Inside a balanced gas valve, a partition has to hold the fixed upper end of a bellows and support the rim of a guide spring, with a moving 3.8 mm stem passing through it untouched. Taking the spring's underside as datum, the partition sits in a 17 mm sleeve bore whose wall thins to 0.5 mm in a band from 1 to 3 mm below; the bellows, 6.5 mm in mean diameter, has a plain end of 5.2 mm bore, 1.2 mm long, that starts 4 mm below, and the spring, 0.3 mm thick, is gripped from above outside a diameter of 15.8 mm and must flex freely inside it. Nitrogen at 6.9 bar gauge fills the bellows and the space above, with atmosphere round the bellows outside; build rate is 1,500 a year.

This part separates inlet pressure from outlet pressure, so both its joints must be tight. At 6.9 bar it is pushed down with 0.69 × π/4 × (17² − 6.5²) = 134 N.

It is a disc 16.96 mm in diameter and 4 mm high, which slides into the sleeve with 0.04 mm of play. The height covers the thin band of the sleeve with 1 mm to spare on each side. A laser can then weld through the 0.5 mm wall into solid metal all round.

Below, a spigot 5.16 mm in diameter and 1.2 mm long centres the end of the bellows and backs its weld. The hole is 4.3 mm, which keeps 0.25 mm clear of the stem and lets gas through to the space above.

The top is sunk by 0.7 mm inside a diameter of 15.8 mm. Only the outer rim touches the spring, and its arms can't rub on the plug.

It is turned from 316L, which welds well, and passivated.

The model, in CadQuery:

```python
"""Ring plug. z = 0 is the disc's underside, 4 mm below the underside of the guide spring."""

import cadquery as cq

SLIP = 0.04
FLEX_D = 15.8
FLEX_H = 0.7
BELLOWS_BORE = 5.2
CUFF = 1.2
PLUG_D, PLUG_H, PLUG_BORE = 17, 4, 4.3

plug = cq.Workplane("XY").circle((PLUG_D - SLIP) / 2).extrude(PLUG_H)
cuff = cq.Workplane("XY").circle((BELLOWS_BORE - SLIP) / 2).extrude(-CUFF)

result = (
    plug.union(cuff)
    .faces(">Z")
    .workplane(origin=(0, 0, PLUG_H))
    .cboreHole(PLUG_BORE, FLEX_D, FLEX_H)
)
```
